In an electrophoresis tank, this upright pin passes up to 0.15 A from a socket in the lid to a platinum wire. The tank needs two, so 10,000 are made a year. Heights count from the floor of the pin's pocket.

- Pocket: hexagon 5.6 mm across flats, 4.5 mm deep. Its floor is 2 mm thick, with a 3.2 mm hole.
- Below the floor: two M3 washers, 1 mm together, and an M3 nut 2.4 mm high.
- Wire: 0.25 mm, two turns soldered on just above the pocket. Resin then covers everything up to 7 mm.
- Socket: 4 mm bore, which must take the top 11 mm of the pin. The tip stands at 26.5 mm.
- Contact spring: bought, 10.2 mm long, 3.04 mm inside, bowed to 4.3 mm. It is sprung over the tip and must stay free to turn.
- Plugging force: about 8 N. The air is damp with salt buffer.

Every section fits inside a 5.5 mm hexagon, so the pin is turned from hexagon brass bar and the hexagon itself is left as bar stock. Free-cutting C360 suits the small steps. Gold over nickel protects the contact in damp, salty air.

The hexagon is 4.5 mm high and fills the pocket's depth, so the nut can be tightened without turning the pin. The 6 mm stud passes the floor, washers and nut, which take 5.4 mm. Above the hexagon, a collar 4.5 mm in diameter and 3 mm high gives the wire a place to be wound and soldered.

The plug end is 3.9 mm in diameter and 19 mm long. A 3 mm neck, 10.6 mm long, holds the contact spring with 0.4 mm to spare. The tip has a 1.5 mm radius to lead into the socket.

The model, in build123d:

```python
"""Contact pin, tip up; z = 0 is the top of its collar, 7.5 mm above the pocket's floor."""

from build123d import *

PIN_D, PIN_L, TIP_L, TIP_R, NECK_D, NECK_L = 3.9, 19, 2.2, 1.5, 3, 10.6
COLLAR_D, COLLAR_H, HEX_AF, HEX_H, STUD_D, STUD_L = 4.5, 3, 5.5, 4.5, 3, 6


def pin_outline(tail):
    """Half section of a 4 mm plug pin, with `tail` behind its shoulder."""
    r, neck, top = PIN_D / 2, NECK_D / 2, PIN_L - TIP_L
    with BuildSketch() as half:
        Polygon((0, PIN_L), *tail, (r, 0), (r, top - NECK_L), (neck, top - NECK_L), (neck, top), (r, top), (r, PIN_L), align=None)
        fillet(half.vertices().group_by(Axis.Y)[-1].sort_by(Axis.X)[-1], TIP_R)
    return half.sketch


stud, seat = STUD_D / 2, -COLLAR_H - HEX_H
end = seat - STUD_L
with BuildPart() as pin:
    with BuildSketch(Plane.XZ):
        add(pin_outline([(0, end), (stud - 0.4, end), (stud, end + 0.4), (stud, -COLLAR_H), (COLLAR_D / 2, -COLLAR_H), (COLLAR_D / 2, 0)]))
    revolve()
    with BuildSketch(Plane.XY.offset(seat)):
        RegularPolygon(HEX_AF / 2, 6, major_radius=False)
    extrude(amount=HEX_H)

result = pin.part
```
